The front axle beam of a small indoor transport vehicle rocks up to 3° on a lengthwise steel pin 9.96 mm in diameter, and one of these parts holds the pin in front of the beam and another behind it. Taking the pin's axis as datum, the flat underside of an 8 mm aluminium base plate lies 45 mm above it and may be drilled anywhere; the beam's bush, with a flange of 18 mm, turns 0.3 mm from the part's inner face. Under braking each part bears up to 260 N vertically and 95 N along the pin, in dry rooms, and 20 are needed a year.

The pin has to sit square and at the right height, while the forces are small. A plain block milled from 6061 does this, 12 mm thick and anodised with the fits masked.

The 95 N along the pin bends the hanger at the plate: 95 × 45 = 4.3 N m on a section of 56 × 12 mm, or about 3 MPa. Stiffness and room for screws therefore set the size, not strength.

The top is 56 mm wide so that two M5 threads can stand 40 mm apart with 8 mm to each end. They are 13.5 mm deep and take screws from above the plate. A reamed 5 mm dowel hole between them places the hanger over the pin's line, so the screws only clamp. One dowel still lets the hanger turn, so the pin goes through both hangers and squares them before the screws are tightened.

Below the screws the sides taper to a rounded foot that leaves 7 mm of metal under the 10 mm bore. The bore has a 0.5 mm lead-in for the pin.

CAD program (CadQuery, mm):

```python
"""Pivot hanger."""

import cadquery as cq

PITCH = {3: 0.5, 4: 0.7, 5: 0.8, 6: 1.0, 8: 1.25, 12: 1.75}
DOWEL_D = 5
DOWEL_DEPTH = 8
TIGHT = DOWEL_D - 0.02
BASE_Z = (165, 173)
PIVOT_Z = 120
PIVOT_D = 10
HANGER_T = 12
HANGER_SCREW_X = 20
SIDES = (1, -1)


def mirrored(half_outline):
    """An outline that is symmetric about its second axis, from its right half."""
    return [*half_outline, *[(-u, v) for u, v in reversed(half_outline)]]


def tapped(face, points, m, depth):
    """Blind tapped holes, drilled three pitches deeper than the thread."""
    return (
        face.pushPoints(points)
        .hole(m, depth)
        .pushPoints(points)
        .hole(m - PITCH[m], depth + 3 * PITCH[m])
    )


def pair(x, other):
    return [(s * x, other) for s in SIDES]


h = BASE_Z[0] - PIVOT_Z
part = (
    cq.Workplane("XZ")
    .polyline(mirrored([(12, -12), (28, h - 20), (28, h)]))
    .close()
    .extrude(HANGER_T / 2, both=True)
    .edges("|Y and (not >Z)")
    .fillet(8)
)
part = part.faces(">Y").workplane(origin=(0, 0, 0)).cskHole(PIVOT_D, PIVOT_D + 2 * 0.5, 90)
part = tapped(part.faces(">Z").workplane(origin=(0, 0, h)), pair(HANGER_SCREW_X, 0), 5, 13.5)
part = part.faces(">Z").workplane(origin=(0, 0, h)).hole(TIGHT, DOWEL_DEPTH)

result = part
```
